This is the drive housing of a pneumatic swivel head, 300 a year, at 8 bar and 800 N of thrust, among chips and coolant. Datum: x = 0 on the front face, along the swivel axis; pistons run along y.
- Two pistons with 22 mm seals, axes x 17.5, z ±17. Pinion 20.8 mm over its teeth.
- Bearings: 25 × 37 × 7 from x −2.5 (outer ring slides), 17 × 26 × 5 ending at x 35.5 (outer ring tight).
- Rear face x 35.5: bracket on M6 screws at y ±26, 4 mm dowels at y −17.5 and 38.
- Port cover at y −45.5: M6 at x 8.5 and 26.5, 3 mm dowels at x 4.5, z ±27.5, air at x 31, z ±27.
- Rear cover at y 45.5: M4 at x 4.5 and 31, z ±27.5, dowels at x 5, z ±6, air at x 31, z ±6.5.
- Two cams seated at x 2.2, M3 at y −40.4, z ±8.5.
- Type label 41 × 11 mm on the upper side (+z), lengthwise along y.

Width up to 72 mm.

Aluminium 6061-T6, milled from a sawn block, keeps the mass down and takes a hard anodised running surface. I ream the piston bores before the pinion's room breaks into them, then hone to 22.05 mm; the coating closes them to 22.00 mm. The bearing seats and dowel holes are drawn to finished size and must be masked, since the coating would close them by 0.05 mm too: the front bearing would no longer slide in, and the rear one would be far too tight.

A width of 64 mm leaves about 4 mm outside the bores. The bracket's screws pass between them, with 2.7 mm of wall. The front bearing starts ahead of the face, so a 40 mm collar carries its seat to the full width of the ring. Both outer rings get a shoulder; the front one takes the thrust.

Air can't run straight from cover to cover, because the rear cover's M4 screws occupy the corners. Each 4.5 mm corner gallery therefore stops at y 16.5. A cross drilling takes the air inward to z 6.5, and a 3 mm run leads it to the rear. The cross drilling's mouth is threaded M4 for a plug. A 2.2 mm recess seats the cams.

CAD program (CadQuery, mm):

```python
"""Housing."""

import math
import cadquery as cq

PX = (1, 0, 0)
NX = (-1, 0, 0)
PY = (0, 1, 0)
NY = (0, -1, 0)
BOTH = (1, -1)
WIDTH = 64
HALF = WIDTH / 2
DOWEL_PRESS = 0.01  # dowels are captive in blind holes
PITCHES = {3: 0.5, 4: 0.7, 5: 0.8, 6: 1, 8: 1, 10: 1}  # M8 and M10 are fine threads
HOUSING_T = 35.5
HOUSING_END = 45.5
BEVEL = 3
BORE_D = 22
BORE_COAT = 0.05  # the bores are honed so much over size, and the hard anodising closes them to BORE_D
HONED_D = BORE_D + BORE_COAT
BORE_X, BORE_Z = 17.5, 17
PINION_ROOM_D = 21.5
LABEL_X, LABEL_L, LABEL_W, LABEL_DEPTH = 17.75, 41, 11.5, 0.3
BOLT_Y, BOLT_SEAT_D, BOLT_SEAT_X = 26, 10.5, 8.5  # screws to the bracket
COLLAR_D = 40  # carries the front bearing's seat on to the bearing's full width
BRACKET_DOWELS_Y = (-17.5, 38)
CORNER_XS, CORNER_Z = (4.5, 31), 27.5  # rear cover's screws
FRONT_DOWEL_X = 4.5
REAR_DOWEL_X, REAR_DOWEL_Z = 5, 6
AIR_X = 31
GALLERY_Z, GALLERY_D = 27, 4.5  # lengthwise drilling in the housing's corner
DROP_Y = 16.5  # cross drilling in the housing
RUN_Z, RUN_D = 6.5, 3  # drilling on to the rear cover
PASSAGE_D = 2.5
PLUG_SEAT = (6, 0.8)
COVER_SCREW_XS = (8.5, 26.5)
NOTCH_DEPTH = 2.2
FRONT_BEARING = (25, 37, 7, 28.8, 3.5)  # 6805: bore, outside, width, inner ring's outside, ball
REAR_BEARING = (17, 26, 5, 19.9, 2.8)  # 6803
BEARING_PRESS = 0.01  # one ring of each bearing is tight: the front journal is k5, the rear seat M7
BEARING_SLIP = 0.01  # the other ring slides: the front seat is H7, the rear journal g6
FRONT_BEARING_X = -2.5
FRONT_RELIEF = (33, 0.5)  # clears the inner ring
PLATE_Z = 15
CAM_Z, CAM_TRAVEL = 8.5, 2  # a cam slides so far either way, 3.6 degrees of the swivel; as drawn its switch comes on 2 degrees before the stop
CAM_FOOT_L = 10
CAM_NOSE_Y = -27
CAM_PLAY, RECESS_R = 0.1, 3.5
PLATE_PLAY = 0.5


class Holes:
    """A pattern of like holes. Depths are measured from the face, to the end of the full diameter."""

    def __init__(
        self,
        name,
        at,
        into,
        d,
        depth,
        thread=0,
        thread_depth=0,
        seat=(),  # flat counterbore: diameter, depth
        lead=0.25,  # chamfer at the mouth
        reamed=False,
        point=140,  # the drill's point; 180 leaves a flat floor
    ):
        self.name, self.at, self.into = name, at, into
        self.d, self.depth = d, depth
        self.thread, self.thread_depth = thread, thread_depth
        self.seat, self.lead = seat, lead
        self.reamed, self.point = reamed, point


def tapped(name, at, into, size, thread_depth, depth=None, **more):
    pitch = PITCHES[size]
    return Holes(name, at, into, round(size - pitch, 2), depth or thread_depth + 2 * pitch, size, thread_depth, **more)


def drilled(name, at, into, d, depth, lead=0):
    """A plain air passage, drilled in a jig."""
    return Holes(name, at, into, d, depth, lead=lead, point=118)


def cut_holes(body, patterns):
    """Cuts the patterns out of the body."""
    for h in patterns:
        steps = [(d / 2, depth) for d, depth in (h.seat or (0, 0), (h.thread, h.thread_depth), (h.d, h.depth)) if d]
        steps = [s for k, s in enumerate(steps) if k == 0 or s[1] > steps[k - 1][1]]
        outline, top = [(0, 0), (steps[0][0] + h.lead, 0)], h.lead or None
        for r, depth in steps:
            outline += [(r, top)] * (top is not None) + [(r, depth)] * (depth > (top or 0))
            top = depth
        outline.append((0, max(top, h.lead) + (h.d / 2 / math.tan(math.radians(h.point / 2)) if h.point < 180 else 0)))
        tool = cq.Workplane("XZ").polyline(outline).close().revolve(360, (0, 0, 0), (0, 1, 0)).val()
        for p in h.at:
            body = body.cut(cq.Workplane(obj=tool.moved(cq.Plane(p, normal=h.into).location)))
    return body


SECTION = [(0, HALF - BEVEL), (0, BEVEL - HALF), (BEVEL, -HALF), (HOUSING_T - BEVEL, -HALF), (HOUSING_T, BEVEL - HALF),
           (HOUSING_T, HALF - BEVEL), (HOUSING_T - BEVEL, HALF), (BEVEL, HALF)]
CAM_FOOT_Y = CAM_PLAY - HOUSING_END
CAM_SCREW_Y = CAM_FOOT_Y + CAM_FOOT_L / 2
RECESS_Y, RECESS_Z = CAM_NOSE_Y + PLATE_PLAY, PLATE_Z + CAM_TRAVEL + PLATE_PLAY
CAM_RECESS = [(-HOUSING_END - 10, -RECESS_Z), (RECESS_Y, -RECESS_Z), (RECESS_Y, RECESS_Z), (-HOUSING_END - 10, RECESS_Z)]


def pair(x, y, z):
    return [(x, y, s * z) for s in BOTH]


def corner_screws(y):
    return [p for x in CORNER_XS for p in pair(x, y, CORNER_Z)]


HOUSING_HOLES = [
    Holes("piston bores", pair(BORE_X, -HOUSING_END, BORE_Z), PY, HONED_D, 2 * HOUSING_END, lead=0.5, reamed=True),
    Holes("bore lead-ins", pair(BORE_X, HOUSING_END, BORE_Z), NY, HONED_D, 0, lead=0.5, point=180),
    tapped("port cover threads", [(x, -HOUSING_END, 0) for x in COVER_SCREW_XS], PY, 6, 10.5, 12.2),
    Holes("port cover dowels", pair(FRONT_DOWEL_X, -HOUSING_END, CORNER_Z), PY, 3 - DOWEL_PRESS, 5, reamed=True),
    tapped("rear cover threads", corner_screws(HOUSING_END), NY, 4, 9),
    Holes("rear cover dowels", pair(REAR_DOWEL_X, HOUSING_END, REAR_DOWEL_Z), NY, 3 - DOWEL_PRESS, 5, reamed=True),
    Holes("bracket screws", [(0, s * BOLT_Y, 0) for s in BOTH], PX, 6.6, HOUSING_T, seat=(BOLT_SEAT_D, BOLT_SEAT_X), lead=0),
    tapped("cam threads", pair(NOTCH_DEPTH, CAM_SCREW_Y, CAM_Z), PX, 3, 4.8, 5.6),
    Holes("bracket dowels", [(HOUSING_T, y, 0) for y in BRACKET_DOWELS_Y], NX, 4 - DOWEL_PRESS, 7, reamed=True),
    *[tapped("drilling plug", [(AIR_X, DROP_Y, s * HALF)], (0, 0, -s), 4, 5, 7, seat=PLUG_SEAT, lead=0) for s in BOTH],
]
HOUSING_PASSAGES = [
    drilled("corner galleries", pair(AIR_X, -HOUSING_END, GALLERY_Z), PY, GALLERY_D, HOUSING_END + DROP_Y),
    *[drilled("drop", [(AIR_X, DROP_Y, s * HALF)], (0, 0, -s), PASSAGE_D, HALF - RUN_Z) for s in BOTH],
    drilled("rear runs", pair(AIR_X, HOUSING_END, RUN_Z), NY, RUN_D, HOUSING_END - DROP_Y),
]
HOUSING_SEATS = [
    Holes("front bearing seat", [(FRONT_BEARING_X, 0, 0)], PX, FRONT_RELIEF[0], FRONT_BEARING[2] + FRONT_RELIEF[1], seat=(FRONT_BEARING[1] + BEARING_SLIP, FRONT_BEARING[2]), lead=0.3, point=180),
    Holes("rear bearing seat", [(HOUSING_T, 0, 0)], NX, PINION_ROOM_D, HOUSING_T, seat=(REAR_BEARING[1] - BEARING_PRESS, REAR_BEARING[2]), lead=0.5, point=180),
]

housing = cq.Workplane("XZ").polyline(SECTION).close().extrude(HOUSING_END, both=True)

# collar round the front bearing
housing = housing.union(cq.Workplane("YZ").circle(COLLAR_D / 2).extrude(FRONT_BEARING_X))

# recess for the switch cams
cam_recess = (
    cq.Workplane("YZ")
    .polyline(CAM_RECESS)
    .close()
    .extrude(NOTCH_DEPTH)
    .edges("|X and >Y")
    .fillet(RECESS_R)
)
housing = housing.cut(cam_recess)

# recess for the type label
label_recess = (
    cq.Workplane("XY", origin=(LABEL_X, 0, HALF))
    .slot2D(LABEL_L, LABEL_W, 90)
    .extrude(-LABEL_DEPTH)
)
housing = housing.cut(label_recess)

housing = cut_holes(housing, HOUSING_SEATS + HOUSING_HOLES + HOUSING_PASSAGES)

result = housing
```
